The front of a small transmitter needs a removable panel round its controls; 50,000 a year. Heights are from the channel button's centre, depths from the unit's axis. The panel continues the body's surface, which lies 13.4 mm out at the button.

- Body opening: a shield with a 9.4 mm radius below, 18.8 mm wide at the button and flaring to about 26 mm. Its wall is 1.4 mm thick. A metal collar closes the top in an arch, 22 mm high in the middle and 20.5 mm at the sides.
- Supports behind: ledges 11.9 mm out near the bottom, 6.3 mm either side; the collar's skirt behind the top edge.
- Two sliders at ±4.65, 14 mm high: thumb pads 6.1 x 4.2 mm, moving 2 mm vertically. Their flanges, 7.1 mm wide, 9.4 mm high and 11.6 mm out, must be retained.
- Button: 8 mm, with a 10 mm flange.
- Six light fields evenly round it, one of them straight above, between 11.9 and 15.8 mm diameter, each 50 degrees wide and split by a 2.8 mm disc for its numeral.
- It must come off for repair, without visible screws.

Snap fits answer the wish for no visible screws, and ABS is tough enough to flex past them. Four barbs, two a side and each 3 mm long, reach 0.4 mm behind the body's cheeks. Spreading the cheeks frees the panel.

The outside follows the body's curve with 0.1 mm clearance round the edge and a 0.6 mm rim radius. Behind the controls I make the back flat, 11.9 mm out, so that flanges and light ring all work against one plane; elsewhere the wall stays 1.4 mm.

Slider openings are 6.7 x 6.8 mm: the pad's 4.2 mm, 2 mm of travel and 0.3 mm spare at each end. The button's hole is 8.5 mm, in a shallow dish that leads the fingertip in. The light windows have 0.1 mm clearance, and the numeral discs between them stay part of the panel.

It is injection moulded with a straight pull, since the barbs stand outside the outline. The gate sits in a notch behind the top edge, where the collar hides it.

CAD program (FreeCAD, mm):

```python
"""Control panel. Its front faces -y and z points up; the origin lies on the unit's axis, 43.1 below the channel button's centre."""

from math import cos, pi, radians, sin, tan
import FreeCAD as App
import Part
from FreeCAD import Vector

BODY_Z = 24.7
SEAM_Z = 78.5
HALF_W, TAPER, BELLY = 15, 0.011, 0.00026  # half width at the seam, and how it falls away below
HALF_D, DEPTH_DRAFT = 14, 1
FULL = 4.5  # exponent of the rounded-square section
WALL = 1.4
GAP = 0.1
FIT = 0.05
GATE_ROOM_W, GATE_ROOM = 4, 0.5  # room for the stub of a gate
ARCH_X, ARCH_Z, ARCH_TOP = 13, 63.6, 65.1  # the collar's lower edge across the front
DIAL_Z, PANEL_R, PANEL_LEAN, PANEL_FLARE, PANEL_RIM = 43.1, 9.3, 0.035, 0.0072, 0.6
PANEL_BACK, PANEL_DEPTH, FLAT_X, FLAT_TOP = 11.9, 10, 8.6, 63
BARB_ZS = (47.5, 54)
BARB_L = 3
BARB = 0.5
SLIDER_X = 4.65
SLIDER_Z = 57.1
OPENING = (6.7, 6.8, 1.3)
BUTTON_HOLE_D = 8.5
DISH_D = 10.4
FIELDS, FIELD_R0, FIELD_R1, FIELD_ANGLE, NUMERAL_D = 6, 5.95, 7.9, 50, 2.8


def slope(degrees):
    return tan(radians(degrees))


def half_sizes(z, wall=0):
    drop = SEAM_Z - z
    return HALF_W - TAPER * drop - BELLY * drop**2 - wall, HALF_D - slope(DEPTH_DRAFT) * drop - wall


def skin_front(x, z, wall=0):
    a, b = half_sizes(z, wall)
    return b * (1 - abs(x / a) ** FULL) ** (1 / FULL)


def section(z, a, b, n, count=40):
    """A rounded square at height z: n = 2 is an ellipse."""
    turns = [2 * pi * k / count for k in range(count)]
    reach = [(abs(sin(t)) ** n + abs(cos(t)) ** n) ** (-1 / n) for t in turns]
    points = [Vector(a * r * sin(t), b * r * cos(t), z) for r, t in zip(reach, turns)]
    curve = Part.BSplineCurve()
    curve.interpolate(Points=points, PeriodicFlag=True, Parameters=[float(k) for k in range(count + 1)])
    return Part.Wire([curve.toShape()])


def skin(wall, low, high):
    heights = [low + (high - low) * k / 3 for k in range(4)]
    return Part.makeLoft([section(z, *half_sizes(z, wall), FULL) for z in heights], True)


def block(x0, x1, y0, y1, z0, z1):
    return Part.makeBox(x1 - x0, y1 - y0, z1 - z0, Vector(x0, y0, z0))


def panel_edge(z):
    return PANEL_R + PANEL_LEAN * (z - DIAL_Z) + PANEL_FLARE * (z - DIAL_Z) ** 2


def panel_shield():
    middle, top = panel_edge(55), panel_edge(67)
    y = -PANEL_DEPTH
    right, left = Vector(PANEL_R, y, DIAL_Z), Vector(-PANEL_R, y, DIAL_Z)
    top_right, top_left = Vector(top, y, 67), Vector(-top, y, 67)
    outline = Part.Wire([
        Part.Arc(right, Vector(middle, y, 55), top_right).toShape(),
        Part.makeLine(top_right, top_left),
        Part.Arc(top_left, Vector(-middle, y, 55), left).toShape(),
        Part.Arc(left, Vector(0, y, DIAL_Z - PANEL_R), right).toShape(),
    ])
    return Part.Face(outline).extrude(Vector(0, PANEL_DEPTH - 30, 0))


def below_arch(lift=0):
    start, end = Vector(-ARCH_X, 0, ARCH_Z), Vector(ARCH_X, 0, ARCH_Z)
    arch = Part.Arc(start, Vector(0, 0, ARCH_TOP), end).toShape()
    rest = Part.makePolygon([
        end,
        Vector(25, 0, ARCH_Z - 3),
        Vector(25, 0, 5),
        Vector(-25, 0, 5),
        Vector(-25, 0, ARCH_Z - 3),
        start,
    ])
    solid = Part.Face(Part.Wire([arch] + rest.Edges)).extrude(Vector(0, -25, 0))
    return solid.translated(Vector(0, 0, lift))


def field_wings(back, grow=0):
    """Two wings for each channel, either side of the place for its numeral."""
    reach = 2 * FIELD_R1 * slope(FIELD_ANGLE / 2)
    depth = 30 - back
    corners = [
        Vector(-2 * grow, 0, 0),
        Vector(2 * FIELD_R1, -reach - grow, 0),
        Vector(2 * FIELD_R1, reach + grow, 0),
    ]
    wedge = Part.Face(Part.makePolygon(corners + corners[:1])).extrude(Vector(0, 0, depth))
    numeral = Part.makeCylinder(NUMERAL_D / 2 - grow, depth, Vector((FIELD_R0 + FIELD_R1) / 2, 0, 0))
    ring = Part.makeCylinder(FIELD_R1 + grow, depth).cut(Part.makeCylinder(FIELD_R0 - grow, depth))
    wings = ring.common(wedge).cut(numeral)
    upright = [edge for edge in wings.Edges if edge.BoundBox.ZLength > depth / 2]
    wings = wings.makeFillet(0.15 + grow, upright)
    # seen from the front, with local x pointing up
    wings.Placement = App.Placement(
        Vector(0, -back, DIAL_Z),
        App.Rotation(Vector(0, 0, 1), Vector(-1, 0, 0), Vector(0, -1, 0), "ZXY"),
    )
    return wings


def panel_barb(middle):
    sections = []
    for z in (middle - BARB_L / 2, middle + BARB_L / 2):
        x = panel_edge(z) - FIT
        root, tip = (-skin_front(at, z, WALL + FIT) for at in (x, x + BARB + FIT))
        points = [
            (x - 1, root - 1),
            (x, root - 0.5),
            (x, root),
            (x + BARB + FIT, tip),
            (x + BARB + FIT, tip + 0.3),
            (x, tip + 1.4),
            (x - 0.9, tip + 1.4),
        ]
        sections.append(Part.makePolygon([Vector(px, py, z) for px, py in points + points[:1]]))
    return Part.makeLoft(sections, True)


def opening_rim(x, y, z, half_w, half_h, r):
    """A rounded rectangle facing y; half_w and half_h reach to the centres of its corners."""
    corners = []
    for k, (side, end) in enumerate(((1, 1), (-1, 1), (-1, -1), (1, -1))):
        centre = Vector(x + side * half_w, y, z + end * half_h)
        turns = [(k + part) * pi / 2 for part in (0, 0.5, 1)]
        corners.append([centre + Vector(r * cos(t), 0, r * sin(t)) for t in turns])
    edges = []
    for corner, following in zip(corners, corners[1:] + corners[:1]):
        edges.append(Part.Arc(*corner).toShape())
        edges.append(Part.makeLine(corner[2], following[0]))
    return Part.Wire(edges)


width, height, radius = OPENING
room = (
    skin(WALL, 30, 71)
    .cut(block(-FLAT_X, FLAT_X, -20, 0, 20, FLAT_TOP))
    .fuse(block(-FLAT_X, FLAT_X, -PANEL_BACK, 0, 20, FLAT_TOP))
)

panel = skin(0, BODY_Z, 70).common(panel_shield()).common(below_arch(-GAP))
front_face = min(panel.Faces, key=lambda face: face.CenterOfMass.y)
rim_edges = [edge for edge in front_face.Edges if edge.CenterOfMass.z < ARCH_Z - 1]
panel = panel.makeFillet(PANEL_RIM, rim_edges).cut(room)

for middle in BARB_ZS:
    barb = panel_barb(middle)
    panel = panel.fuse(barb).fuse(barb.mirror(Vector(0, 0, 0), Vector(1, 0, 0)))

panel = panel.cut(
    block(
        -GATE_ROOM_W / 2,
        GATE_ROOM_W / 2,
        -skin_front(0, ARCH_TOP, WALL / 2),
        -PANEL_DEPTH,
        ARCH_TOP - GAP - GATE_ROOM,
        ARCH_TOP,
    )
)  # sinks the gate

for x in (-SLIDER_X, SLIDER_X):  # slider openings with eased rims
    face = skin_front(x, SLIDER_Z)
    rims = [
        opening_rim(x, -front, SLIDER_Z, width / 2 - radius, height / 2 - radius, radius + grow)
        for front, grow in ((PANEL_BACK - 0.5, 0), (face - 0.4, 0), (face + 0.4, 0.6))
    ]
    panel = panel.cut(Part.makeLoft(rims, True, True))

button = Vector(0, -skin_front(0, DIAL_Z) - GAP, DIAL_Z)
dish_r = (DISH_D + 0.4) / 2
hole = Part.makeCylinder(BUTTON_HOLE_D / 2, 3, button, Vector(0, 1, 0))
dish = Part.makeCone(dish_r, 0, dish_r / slope(128 / 2), button, Vector(0, 1, 0))
panel = panel.cut(hole.fuse(dish))

wings = field_wings(PANEL_BACK - 0.5, GAP)
for k in range(FIELDS):
    panel = panel.cut(wings.rotated(Vector(0, 0, DIAL_Z), Vector(0, 1, 0), 360 / FIELDS * k))

result = panel
Part.show(result)
```
